Inside a plastic wing knob sits the threaded piece that actually clamps a frame lock. It runs on an M8 bolt and presses on a fixed ABS rim, 13 mm inside and 18.2 outside, turning against it without grease. Take its thrust face as datum. When clamped, the bolt's full thread begins 1.5 mm above that face, with 2.5 mm of run-out below, and the piece must be able to go 2 mm further down for thin profiles. A spring 12.4 mm in diameter stands inside the rim on a floor 6.5 mm down and needs 8.1 mm in all. A jam nut meets the piece's top, 10.5 mm above the datum. The knob's hub is 22 mm across and passes on 2.5 N m. The force is 0.9 kN standing and 1.6 kN briefly, in damp surroundings. 30,000 are needed each year.

The rim is the weak partner, so the thrust face should cover most of it. A 17.5 mm flange with a 13 mm recess bears on 108 mm², which is 8.3 MPa at 900 N. The recess is 1.6 deep and gives the spring the rest of its 8.1 mm.

A stock nut would run into the thread's run-out. Here a plain 8.4 bore reaches 4.1 mm up from the thrust face, so the piece can go 2.6 mm below its usual place. The remaining 6.4 mm are threaded and countersunk at both ends.

The 14 mm body is knurled and has a groove 2 wide and 0.7 deep, so the knob can be moulded round it. With 5.5 mm of knurl, 2.5 N m shears the plastic with only 1.5 MPa. The ends are flat to seal in the mould.

It is C10C steel, cold formed and pierced. No forming die can release the groove between its two lands, so that is turned afterwards. Then the knurl is rolled, the thread tapped and the piece zinc plated for the damp.

CAD program (OpenSCAD, mm):

```openscad
/* Knob insert. The knurl on the 14 mm body is drawn plain. */

$fn = 96;

THREAD = 8;
CUP_BORE = 13;
KNOB_H = 8.2;
BOSS_H = 2.2;
TOP_LAND = 3;
GROOVE_W = 2;
GROOVE_DEPTH = 0.7;
MOUTH_D = 8.4;
KNOB_INSERT_D = 14;
FLANGE_D = 17.5;
FLANGE_H = 3;
INSERT_R = 0.4;
FLANGE_PROUD = 0.1;  // keeps the knob's plastic off the ABS rim
RECESS = 1.6;  // depth of the spring's seat
RELIEF = 4.1;  // depth of the plain bore that passes over the thread's run-out
KNOB_INSERT_L = KNOB_H + BOSS_H + FLANGE_PROUD;

eps = 0.01;

// Half profile of an insert's grooved body on z = 0, without its hole.
module insert_blank(diameter, length) {
    difference() {
        square([diameter / 2, length]);
        translate([diameter / 2 - GROOVE_DEPTH, length - TOP_LAND - GROOVE_W])
            square([GROOVE_DEPTH + eps, GROOVE_W]);
    }
}

// Half profile of the flange, its top edge rounded.
module flange() {
    hull() {
        square([FLANGE_D / 2, FLANGE_H - INSERT_R]);
        square([FLANGE_D / 2 - INSERT_R, FLANGE_H]);
        translate([FLANGE_D / 2 - INSERT_R, FLANGE_H - INSERT_R])
            circle(INSERT_R);
    }
}

// Half profile of the fillet between the flange and the body.
module flange_fillet() {
    difference() {
        translate([KNOB_INSERT_D / 2 - eps, FLANGE_H - eps])
            square(INSERT_R + eps);
        translate([KNOB_INSERT_D / 2 + INSERT_R, FLANGE_H + INSERT_R])
            circle(INSERT_R);
    }
}

module knob_blank() {
    rotate_extrude() {
        insert_blank(KNOB_INSERT_D, KNOB_INSERT_L);
        flange();
        flange_fillet();
    }
}

// Spring's seat, relief and thread, with a 90 degree countersink at each end of the thread.
module bore() {
    csk = (MOUTH_D - THREAD) / 2;
    rotate_extrude()
        polygon([
            [0, -eps],
            [CUP_BORE / 2, -eps],
            [CUP_BORE / 2, RECESS],
            [MOUTH_D / 2, RECESS],
            [MOUTH_D / 2, RELIEF],
            [THREAD / 2, RELIEF + csk],
            [THREAD / 2, KNOB_INSERT_L - csk],
            [MOUTH_D / 2 + eps, KNOB_INSERT_L + eps],
            [0, KNOB_INSERT_L + eps]
        ]);
}

module insert() {
    difference() {
        knob_blank();
        bore();
    }
}

insert();
```
